- Sits on the back of a child's wrist in a rehabilitation glove. It carries a small air box and guides the wrist strap.
- Strap: 28 mm wide, 1.5 mm thick, soft neoprene. It must slide freely lengthwise through this part, but not wander sideways.
- On top: a loop-tape patch, 42 mm along the strap and 27 mm across, is sewn on. The box grips it and is pulled off by hand, at about 35 N of lift.
- Underneath: the part is sewn to a 2.5 mm neoprene wrist wrap.
- Keep it thin and soft; it is worn for half an hour a day and gets sweaty.
- 10,000 a year.

The strap has to slide under the very patch that holds the box, so I make a flat sleeve: patch on its upper face, strap inside, wrap below. It is die cut from 1 mm neoprene faced with smooth knit.

The blank is a plain rectangle, 48 mm along the strap and 68.7 mm round. The 48 mm takes the 42 mm patch. Folded, the sleeve leaves 2.1 mm of height inside, 0.6 mm more than the strap. Its flats are 28 mm wide like the strap, and the round folds add about 1 mm of room at each edge, so the strap is guided without being pinched.

The two edges meet on the underside with a 0.2 mm gap. They butt rather than overlap, so a zigzag seam closes them without a ridge under the strap. The joint lies 3 mm off the centre line.

The model, in CadQuery:

```python
"""Band."""

import cadquery as cq

SHELL_HEIGHT = 7.2
PLAY = 0.1
STRAP_THICK = 1.5
BAND_THICK = 1
STRAP_WIDTH, STRAP_Y, STRAP_SKEW, STRAP_PLAY, BAND_X, BAND_SEAM_Y = 28, 4, 3, 0.6, (-9, 39), 3
PAD_THICK = 0.5

BAND_R = BAND_THICK + (STRAP_THICK + STRAP_PLAY) / 2

half = STRAP_WIDTH / 2
inner_r = BAND_R - BAND_THICK
bottom = -2 * BAND_R

# The band's section around the strap, open at the seam underneath
result = (
    cq.Workplane("YZ", origin=(BAND_X[0], 0, 0))
    .moveTo(BAND_SEAM_Y + PLAY, bottom)
    .lineTo(half, bottom)
    .threePointArc((half + BAND_R, -BAND_R), (half, 0))
    .lineTo(-half, 0)
    .threePointArc((-half - BAND_R, -BAND_R), (-half, bottom))
    .lineTo(BAND_SEAM_Y - PLAY, bottom)
    .lineTo(BAND_SEAM_Y - PLAY, bottom + BAND_THICK)
    .lineTo(-half, bottom + BAND_THICK)
    .threePointArc((-half - inner_r, -BAND_R), (-half, -BAND_THICK))
    .lineTo(half, -BAND_THICK)
    .threePointArc((half + inner_r, -BAND_R), (half, bottom + BAND_THICK))
    .lineTo(BAND_SEAM_Y + PLAY, bottom + BAND_THICK)
    .close()
    .extrude(BAND_X[1] - BAND_X[0])
    .rotate((0, 0, 0), (0, 0, 1), STRAP_SKEW)
    .translate((0, STRAP_Y, -SHELL_HEIGHT - 2 * PAD_THICK))
)
```
